- Leads a motor's wires past its spinning rotor to a plug. Heights run from the rear plate's inner face toward the motor; x points to the lead station.
- Wires: three of 1.4 mm, two of 0.7 mm. They come down the drum's wall (95 mm bore) at −5°, under a fixed guard 12° wide that ends at 6.0 mm.
- Rotor: 88 mm across, rear face at 3.2 mm.
- Pins: five at x 30.5 mm, 4.5 mm apart, standing through a slot 5.9 mm wide in the plate. Barrels, 3 mm for phases and 2 mm for sensor wires in turn, reach from 1.8 to −4.1 mm. A driver board is pushed onto them.
- Plate: two 4.6 mm seats, 1.6 mm deep, at x 21.5, y ±7.5, each with a 2 mm tapping screw from behind.
- The wires are already soldered to the pins when fitted.
- 1,500 a year.

Wires with pins already on them cannot be threaded through a tube. So the duct is a trough, open toward the plate, which closes it once the wires lie inside.

The trough is 1.8 mm deep under a 0.8 mm roof, which leaves 0.6 mm to the rotor. At the drum the roof curves up the wall, 0.9 mm clear of the rotor's rim, and two prongs straddle the guard so that no wire can slip out between them.

The plug's body is part of the duct. Each pin has a cavity 0.25 mm wider than its barrel, for potting, with a slit for its wire. Two 4.4 mm pegs place the duct in the plate, and their 1.6 mm holes take the screws.

Curved roof, slits and cavities all open along the pins' axis, so a plain two-part mould could form them. At 1,500 a year I still sinter the duct from PA12 powder, which saves the cost of that mould and also insulates.

The model, in build123d:

```python
"""Lead duct.

z runs toward the motor, but from a plane 31.4 mm ahead of the rear plate's inner face: a height in the brief is z + 31.4.
"""

from collections import namedtuple
from math import atan2, cos, degrees, radians, sin
from build123d import *

DRUM_D = 98
LEAD_IN = 0.3
WALL_D = 95
FLOOR_Z = -3.3
PLATE_FLOOR = -31.4
LEAD_ANGLE, LEAD_D, SENSE_D, LEAD_WAY, LEAD_BEND = -5, 1.4, 0.7, 1.8, 4.5
GUARD_T = 0.8
GUARD_SPAN = 12
GUARD_BACK = -25.4
DUCT_IN, DUCT_SPAN, DUCT_CHEEK, DUCT_PLAY = 19.5, 54, 1.7, 0.25
DUCT_FRONT, DUCT_FLOOR = GUARD_BACK - DUCT_PLAY, PLATE_FLOOR + LEAD_WAY
PRONG_FRONT, PRONG_SPAN, PRONG_PLAY = -21.5, 1.5, 0.3
PEG_X = 21.5
PEG_PITCH = 15
PEG_D = 4.4
PEG_BACK = -33
PEG_PILOT_D = 1.6
PEGS = [(PEG_X, side * PEG_PITCH / 2) for side in (-1, 1)]
Contact = namedtuple("Contact", "lead barrel pin socket hole")
PHASE, SENSE = Contact(LEAD_D, 3, 2, 2.8, 2.9), Contact(SENSE_D, 2, 1, 1.7, 1.8)
WAYS = {-2: PHASE, -1: SENSE, 0: PHASE, 1: SENSE, 2: PHASE}
PLUG_X = 30.5
PLUG_PITCH = 4.5
PLUG_W = 5.4
PLUG_BACK = -35.5
PLUG_L = PLUG_PITCH * (len(WAYS) - 1)
LEAD_PITCH, LEAD_KNEE = 1.2, 39.6  # the leads lie side by side up to this radius, then fan out
ON_FACE = (Align.CENTER, Align.CENTER, Align.MIN)


def polar(r, angle):
    return r * cos(radians(angle)), r * sin(radians(angle))


def sector(inner, outer, span):
    """Part of a ring, even about +x."""
    with BuildSketch() as sketch:
        with BuildLine():
            arcs = [ThreePointArc(polar(inner, -span / 2), (inner, 0), polar(inner, span / 2)),
                    ThreePointArc(polar(outer, -span / 2), (outer, 0), polar(outer, span / 2))]
            Line(arcs[0] @ 0, arcs[1] @ 0)
            Line(arcs[0] @ 1, arcs[1] @ 1)
        make_face()
    return sketch.sketch


def front(z):
    return Plane.XY.offset(z)


def back(z):
    """The plane at z, looking toward the rear."""
    return Plane((0, 0, z), x_dir=(1, 0, 0), z_dir=(0, 0, -1))


def motor_room(inset):
    """Half a section of the motor's room, so far inside the front wall, the drum and the rear plate."""
    with BuildSketch(Plane.XZ) as sketch:
        with Locations((0, PLATE_FLOOR + inset)):
            Rectangle(WALL_D / 2 - inset, FLOOR_Z - PLATE_FLOOR - 2 * inset, align=Align.MIN)
        fillet(sketch.vertices().group_by(Axis.X)[-1], LEAD_BEND + LEAD_WAY / 2 - inset)
    return sketch.sketch


def lead_way(inner, span):
    """The channel that the leads take along those three walls."""
    with BuildPart() as channel:
        with BuildSketch(front(PLATE_FLOOR)):
            add(sector(inner, DRUM_D / 2, span))
        extrude(amount=FLOOR_Z - PLATE_FLOOR)
        revolve(motor_room(LEAD_WAY), Axis.Z, mode=Mode.SUBTRACT)
    return channel.part


def fan_angle(k):
    """The way from pin k of the plug to the knee of its lead."""
    knee = Vector(LEAD_KNEE, k * LEAD_PITCH).rotate(Axis.Z, LEAD_ANGLE)
    return degrees(atan2(knee.Y - k * PLUG_PITCH, knee.X - PLUG_X))


def pin_place(k):
    return Pos(PLUG_X, k * PLUG_PITCH) * Rot(0, 0, fan_angle(k))


neck = GUARD_SPAN + 2 * PRONG_PLAY
with BuildPart() as duct:
    with BuildSketch(front(PLATE_FLOOR)):
        add(sector(DUCT_IN, WALL_D / 2 - DUCT_PLAY, DUCT_SPAN))
    extrude(amount=DUCT_FRONT - PLATE_FLOOR)
    revolve(motor_room(LEAD_WAY + GUARD_T), Axis.Z, mode=Mode.SUBTRACT)
    add(lead_way(PLUG_X, DUCT_SPAN - 2 * DUCT_CHEEK), mode=Mode.SUBTRACT)
    with BuildSketch(front(PLATE_FLOOR)):  # two prongs straddle the guard
        with PolarLocations(0, 2, LEAD_ANGLE - (neck + PRONG_SPAN) / 2, 2 * (neck + PRONG_SPAN)):
            add(sector(WALL_D / 2 - LEAD_WAY - GUARD_T, WALL_D / 2 - DUCT_PLAY, PRONG_SPAN))
    extrude(amount=PRONG_FRONT - PLATE_FLOOR)
    with BuildSketch(front(DUCT_FLOOR)):  # a cavity for each pin, slit for its lead
        with Locations((PLUG_X, 0)):
            SlotCenterToCenter(PLUG_L, PLUG_W, rotation=90)
        for k, contact in WAYS.items():
            with Locations(pin_place(k)):
                Circle((contact.barrel + DUCT_PLAY) / 2, mode=Mode.SUBTRACT)
                Rectangle(PLUG_W, contact.lead + DUCT_PLAY, align=(Align.MIN, Align.CENTER), mode=Mode.SUBTRACT)
    extrude(amount=PLUG_BACK - DUCT_FLOOR)
    for k, contact in WAYS.items():
        with Locations(back(DUCT_FLOOR).location * Pos(PLUG_X, -k * PLUG_PITCH)):
            Cylinder((contact.barrel + DUCT_PLAY) / 2, LEAD_WAY, align=ON_FACE, mode=Mode.SUBTRACT)
    with Locations(back(PLATE_FLOOR)):  # pegs that place it in the rear plate and take its screws
        with Locations(*PEGS):
            Cylinder(PEG_D / 2, PLATE_FLOOR - PEG_BACK, align=ON_FACE)
    chamfer(duct.edges().filter_by_position(Axis.Z, PEG_BACK - 0.01, PEG_BACK + 0.01).filter_by(GeomType.CIRCLE), LEAD_IN)
    with Locations(*PEGS):
        Hole(PEG_PILOT_D / 2)

result = duct.part
```
